A technician pulls a 0.75 kg power module out of its bay by a handle that folds flat in front of its fan. Design the metal part; a plastic grip about 1 mm thick will be moulded round its lower end.

Datum: the pivot axis, 5.35 in front of the panel, and the middle between two lugs.

- The lugs' inner faces are 35.6 apart, and they reach 3 round the axis.
- Each side turns on a 2.5 mm shoulder, with a wave washer in a 0.7 gap next to the lug.
- Folded, the grip rests on two screw heads 16 below the axis and 16 either side, 2.9 proud of the panel.
- With its grip, the handle must stay within 19.4 of the middle, beside the mains inlet, and within 20 of the axis.
- It swings from hanging down to nearly upright. The pull is 100 N when swung straight out.

We build 50,000 a year, for use indoors.

A bow bent from one strip needs no joints. The strip is 6 wide and 1.2 thick, made in a progressive die, then tumbled and nickel plated.

The bar sets the material. Its arms are 35.4 apart, so 100 N spread along it, with the ends taken as free, gives 443 Nmm. Over 1.44 mm³ that is 307 MPa. S355 holds this; mild steel with a yield of 235 would bend.

The eyes' outer faces are 34.2 apart, which leaves the 0.7 gap for each wave washer. Their holes are 2.6, for an easy fit on the 2.5 shoulders, and their ends are rounded about the pivot.

Below the lugs each arm steps outward by 1.2, which gives the fingers 2.4 more width. The step starts 4.6 below the axis, clear of the lug's 3 mm radius. The bar's outer face lies 16.4 from the axis, so 1 mm of grip round it still fits within 20.

The part in FreeCAD (millimetres):

```python
"""Handle."""

import math

import FreeCAD as App
import Part
from FreeCAD import Vector

T = 0.8
FAN = 40
LUG_OUT = 18.6
STRIP_T, STRIP_R, STRIP_W, JOGGLE, REACH = 1.2, 1, 6, 1.2, 16.4
WASHER_GAP = 0.7
EYE_OUT = LUG_OUT - T - WASHER_GAP


def rounded(corners, r):
    """A closed wire through the corners, each rounded to radius r."""
    arcs = []
    for i, p in enumerate(corners):
        u = (corners[i - 1] - p).normalize()
        v = (corners[(i + 1) % len(corners)] - p).normalize()
        half = u.getAngle(v) / 2
        setback = r / math.tan(half)
        middle = p + (u + v).normalize() * (r / math.sin(half) - r)
        arcs.append(Part.Arc(p + u * setback, middle, p + v * setback).toShape())
    edges = []
    for i, arc in enumerate(arcs):
        start = arcs[i - 1].Vertexes[-1].Point
        edges += [Part.LineSegment(start, arc.Vertexes[0].Point).toShape(), arc]
    return Part.Wire(edges)


def strip(points, t, r):
    """A closed bent strip along its centre line, seen from the front."""
    loop = Part.Face(rounded([Vector(x, -STRIP_W, z) for x, z in points], r + t / 2))
    width = Vector(0, 2 * STRIP_W, 0)
    outer = loop.makeOffset2D(t / 2).extrude(width)
    inner = loop.makeOffset2D(-t / 2).extrude(width)
    return outer.cut(inner)


def handle_strip():
    """The handle's bent strip about its pivot, closed above the eyes."""
    eye, bar = EYE_OUT - STRIP_T / 2, STRIP_T / 2 - REACH
    half = [(eye, STRIP_W), (eye, -4.6), (eye + JOGGLE, -7.8), (eye + JOGGLE, bar)]
    return strip(half + [(-x, z) for x, z in half[::-1]], STRIP_T, STRIP_R)


# The side outline rounds the eyes, pierces them and trims off the strip above
left, right = Vector(-FAN, -STRIP_W / 2, 0), Vector(-FAN, STRIP_W / 2, 0)
down = Vector(0, 0, -FAN)
outline = Part.Face(
    Part.Wire(
        [
            Part.Arc(left, Vector(-FAN, 0, STRIP_W / 2), right).toShape(),
            Part.LineSegment(right, right + down).toShape(),
            Part.LineSegment(right + down, left + down).toShape(),
            Part.LineSegment(left + down, left).toShape(),
        ]
    )
).extrude(Vector(2 * FAN, 0, 0))
outline = outline.cut(
    Part.makeCylinder(1.3, 2 * FAN, Vector(-FAN, 0, 0), Vector(1, 0, 0))
)

result = handle_strip().common(outline)
Part.show(result)
```
